- Seals the flat joint between an exhaust manifold and the small turbine's housing, both ductile iron.
- Two gas openings pass through the joint. Take the centre of the return opening, 35 mm across, as datum. The feed opening, 26 mm across, is at (36, -40).
- Four M8 bolts at (48, -68), (6, 33), (-28, 18) and (-12, -40) clamp it.
- The flanges reach 10 mm round each bolt centre and 22 mm round the feed's centre.
- The two faces stand 0.5 mm apart when tight.
- Gas is at up to 820 °C and 3 bar. Feed and return differ in pressure, so neither may leak into the other.
- The iron heats and cools with every drive, and the seal must follow it.
- 40,000 a year.

Rubber and fibre would burn at this heat, so the seal is a spring: nickel alloy 718 sheet, 0.5 mm thick to suit the gap, stamped to the flanges' outline with 9 mm bolt holes and then age-hardened.

Hard 301 stainless, the cheaper spring sheet, won't do here. It is hard only from cold rolling and loses its spring for good above roughly 400 °C, and these uncooled flanges carry gas at 820 °C: the bead would go slack and leak. Age-hardened 718 keeps its spring to roughly 650 °C. The iron runs cooler than the gas, but how hot the bead itself gets is still to be measured.

Each opening has its own half bead, so gas is stopped between feed and return as well as towards the outside. The sheet beside the opening is raised 0.3 mm. This land is 2 mm wide and slopes back to the flat sheet over another 2 mm. The bolts press it almost flat and it pushes back on both faces. I estimate about 0.08 mm of spring-back for the 718 when cold, at a yield point of 1030 MPa; what it keeps of that is to be tested hot.

The bead takes 4 mm of the 9 mm of flange round the feed, which is the narrowest place. The bead is formed first and the openings pierced afterwards, so that their edges come out true.

The part in OpenSCAD (millimetres):

```openscad
// HP gasket. The return's centre, the brief's datum, lies at (98, 106); the beads rise towards +z.

$fn = 96;
eps = 0.01;

CLEARANCE = [[4, 4.5], [5, 5.5], [6, 6.6], [8, 9]];
DECK = 106; // height of the return's centre and of the small turbine's axis
RETURN_X = 98;
RETURN_R = 17.5;
HOT_GASKET = 0.5;
// land, height and slope of the gaskets' half bead, before the bolts press it flat
BEAD_W = 2;
BEAD_H = 0.3;
BEAD_RUN = 2;
THROAT = 13; // radius of the turbine scroll at its inlet
FEED_X = 147 - THROAT;
FEED_Z = DECK - 27 - THROAT;
RIM = [[146, 38, 10], [FEED_X, FEED_Z, 22], [104, 139, 10], [70, 124, 10], [86, 66, 10]]; // circles [x, y, r] that the outline runs round, anticlockwise
BOLTS = [[146, 38], [104, 139], [70, 124], [86, 66]];
OPENINGS = [[RETURN_X, DECK, RETURN_R], [FEED_X, FEED_Z, THROAT]]; // [x, y, r]

t = HOT_GASKET; // alloy 718 sheet, age-hardened after stamping

// The outline of a belt that runs round circles [x, y, r].
module belt(circles) {
    hull()
        for (c = circles)
            translate([c[0], c[1]])
                circle(r = c[2]);
}

// The slope runs on below z by eps.
module bead_form(x, y, r, z) {
    translate([x, y, z - eps])
        cylinder(
            h = BEAD_H + eps,
            r1 = r + BEAD_W + BEAD_RUN * (1 + eps / BEAD_H),
            r2 = r + BEAD_W
        );
}

module gasket() {
    difference() {
        union() {
            linear_extrude(t)
                belt(RIM);
            for (o = OPENINGS)
                bead_form(o[0], o[1], o[2], t);
        }

        for (p = BOLTS)
            translate([p[0], p[1], -eps])
                cylinder(h = t + 2 * eps, d = lookup(8, CLEARANCE));

        // openings whose edge is sloped up
        for (o = OPENINGS) {
            bead_form(o[0], o[1], o[2], 0);
            translate([o[0], o[1], -eps])
                cylinder(h = 2, r = o[2]);
        }
    }
}

gasket();
```
